- Joins an upright servo motor to a worm reducer and keeps the oil in.
- Datum: the reducer's top seat, on the worm's axis, heights upward.
- Reducer: bore 55 mm. In it a bearing's outer ring ends 9 mm below the seat and must not climb. Four M6 threads at (±24, ±24).
- Worm: its Ø30 end turns at 2,500 rpm and stands 15 mm above the seat.
- Motor: 110 mm square flange, 10 mm thick, with a spigot 80 mm across and 3 mm long. Its two front corners are cut away beyond x = ±51.2 and y = -43. Its Ø19 shaft enters the worm's bore, and the shaft's Ø20 shoulder hangs 4 mm below the flange. Its four 6.6 mm holes are at (±46, ±37.5), with the screws put in from above.
- Carries some 6 kg of motor and drive, and 5.7 Nm of peak motor torque.
- Splashed water outside, oil below. 4,000 a year.

The worm's end sets the height. It stands 15 mm up and the motor's spigot hangs 3 mm down, so 20 mm leaves 2 mm between them. The shoulder of the motor's shaft, 4 mm down, comes closest: it clears the worm by 1 mm.

Below the seat an 8.8 mm pilot centres the flange in the 55 mm bore and stops 0.2 mm short of the bearing, which keeps the ring down without clamping it. A groove in the pilot takes a 2 mm O-ring. Above it a 47 mm seat holds a 30 x 47 x 7 lip seal on the worm.

The four reducer screws sit inside the round neck, on a 6 mm floor. Their heads end at 12 mm, clear of the spigot at 17 mm. The motor's M6 threads run right through the 10.5 mm plate outside the neck.

At this volume it is die-cast in A380. The pilot below and the Ø80 recess above are turned, because they line the motor up with the worm. Between its bosses the plate is cored out to a 3.5 mm skin.

In the two front corners, where the motor's flange is cut away, the pockets end at x = ±48. At ±51.5, where they end elsewhere, they would reach 0.3 mm past the cut, and splashed water could run in and stand there. Ending at ±48 leaves a 3.2 mm land under the motor's flange.

CAD program (CadQuery, mm):

```python
"""Input flange."""

import math
import cadquery as cq

CLEARANCE = {3: 3.4, 4: 4.5, 5: 5.5, 6: 6.6}
SIDES = (1, -1)
STOCK, LEAD_IN = 0.5, 0.5  # die castings: machining stock; chamfer of seats
B6006 = (30, 55, 13, 38.2)
INPUT_SEAL = (30, 47, 7)
CORD_GROOVE = 2.65
CORD_DEPTH = 1.5
INPUT_SCREW = 24
FLANGE_W, FLANGE_CORNER, FLANGE_EDGE, FLANGE_WALL = 110, 4, 0.6, 3.5
NECK_R, NECK_H, NECK_BLEND, INPUT_H = 42.5, 9.5, 5, 20
INPUT_FLOOR, INPUT_PILOT, INPUT_GROOVE, INPUT_SEAL_Z = 6, 8.8, -5.6, -1.5
MOTOR_PILOT_D, MOTOR_PILOT = 80, 3
NOTCH_X, NOTCH_LAND = 51.2, 3.2  # the motor flange's front corners are cut away beyond this x; the land under it there
MOTOR_SCREWS = [(sx * 46, sy * 37.5) for sx in SIDES for sy in SIDES]
DEEP_DRAFT = 1


def drafted(sketch, top, bottom, draft):
    """Extrudes a sketch from top down to bottom, narrowing by draft."""
    solid = cq.Workplane("XY").placeSketch(sketch).extrude(top - bottom, taper=draft)
    return solid.mirror("XY").translate((0, 0, top))


def drilled(d, spots, start, end):
    return cq.Workplane("XY", origin=(0, 0, start)).pushPoints(spots).circle(d / 2).extrude(end - start)


def ring(points):
    """Revolves a closed profile of (radius, height) about the z axis."""
    return cq.Workplane("XZ").polyline(points).close().revolve(360, (0, 0, 0), (0, 1, 0))


def turned(profile):
    """Revolves a profile of (radius, height) that closes on the axis."""
    return ring([(0, profile[0][1]), *profile, (0, profile[-1][1])])


def seat(d, mouth, end):
    """The contour of a bore from its chamfered mouth to its end."""
    return [(d / 2 + LEAD_IN, mouth), (d / 2, mouth + math.copysign(LEAD_IN, end - mouth)), (d / 2, end)]


def pilot(d, tip, root):
    """The contour of a spigot from its chamfered tip to its root."""
    return [(d / 2 - LEAD_IN, tip), (d / 2, tip + math.copysign(LEAD_IN, root - tip)), (d / 2, root)]


FLANGE_REACH = FLANGE_W / math.sqrt(2)
INPUT_UNDER = [(B6006[1] / 2 - 7, -INPUT_PILOT), *pilot(B6006[1] - 0.04, -INPUT_PILOT, 0), (NECK_R + 1, 0)]
INPUT_RECESS = seat(MOTOR_PILOT_D, INPUT_H, INPUT_H - MOTOR_PILOT - 1)
INPUT_BORE = seat(INPUT_SEAL[1], INPUT_FLOOR, INPUT_SEAL_Z)


def flange_plate():
    return cq.Sketch().rect(FLANGE_W, FLANGE_W).vertices().fillet(FLANGE_CORNER).reset()


def flange_pockets():
    """What is cored out of a square flange, round its pilot and its screws' bosses."""
    inner = FLANGE_W / 2 - FLANGE_WALL
    land = NOTCH_X - NOTCH_LAND
    corners = [(s * (land + FLANGE_W / 2) / 2, -(FLANGE_W / 2 + 37) / 2) for s in SIDES]  # left solid, into the screws' bosses, to keep splashed water out
    return (
        cq.Sketch()
        .rect(2 * inner, 2 * inner)
        .vertices()
        .fillet(2)
        .reset()
        .circle(MOTOR_PILOT_D / 2 + FLANGE_WALL, mode="s")
        .rect(FLANGE_W, 3, mode="s")
        .rect(3, FLANGE_W, mode="s")
        .push([(x + math.copysign(5.75, x), y) for x, y in MOTOR_SCREWS])
        .slot(22 - 10.5, 10.5, mode="s")
        .reset()
        .push(corners)
        .rect(FLANGE_W / 2 - land, FLANGE_W / 2 - 37, mode="s")
        .reset()
    )


def input_casting():
    plate = drafted(flange_plate(), INPUT_H + STOCK, NECK_H, DEEP_DRAFT)
    neck = (
        cq.Workplane("XZ")
        .moveTo(NECK_R, NECK_H - NECK_BLEND)
        .radiusArc((NECK_R + NECK_BLEND, NECK_H), NECK_BLEND + 0.2)
        .lineTo(0, NECK_H)
        .lineTo(0, -INPUT_PILOT - STOCK)
        .lineTo(27.8, -INPUT_PILOT - STOCK)
        .lineTo(28.1, -STOCK)
        .lineTo(NECK_R - 0.2, -STOCK)
        .close()
        .revolve(360, (0, 0, 0), (0, 1, 0))
    )
    bore = turned([
        (39.7, INPUT_H + STOCK),
        (39.3, INPUT_FLOOR),
        (23.2, INPUT_FLOOR),
        (22.9, INPUT_SEAL_Z + STOCK),
        (21.8, INPUT_SEAL_Z + STOCK),
        (21.5, -INPUT_PILOT - STOCK),
    ])
    pockets = drafted(flange_pockets(), INPUT_H + STOCK, NECK_H + FLANGE_WALL, 2)
    return plate.union(neck).cut(bore).cut(pockets)


def make_input_flange():
    under = ring([*INPUT_UNDER, (INPUT_UNDER[-1][0], -INPUT_PILOT - 2), (INPUT_UNDER[0][0], -INPUT_PILOT - 2)])
    recess = turned([(FLANGE_REACH, INPUT_H + 1), (FLANGE_REACH, INPUT_H), *INPUT_RECESS])
    flange = input_casting().cut(under).cut(recess)

    rim = flange.faces(">Z").val().outerWire().Edges()
    flange = flange.newObject(rim).chamfer(FLANGE_EDGE)

    r0, z0, z1 = B6006[1] / 2 - CORD_DEPTH, INPUT_GROOVE, INPUT_GROOVE + CORD_GROOVE
    input_screws = [(sx * INPUT_SCREW, sy * INPUT_SCREW) for sx in SIDES for sy in SIDES]
    return (
        flange.cut(turned(INPUT_BORE))
        .cut(ring([(r0, z0), (NECK_R, z0), (NECK_R, z1), (r0, z1)]))
        .cut(drilled(CLEARANCE[6], input_screws, 0, INPUT_FLOOR))
        .cut(drilled(6, MOTOR_SCREWS, NECK_H, INPUT_H))
    )


result = make_input_flange()
```
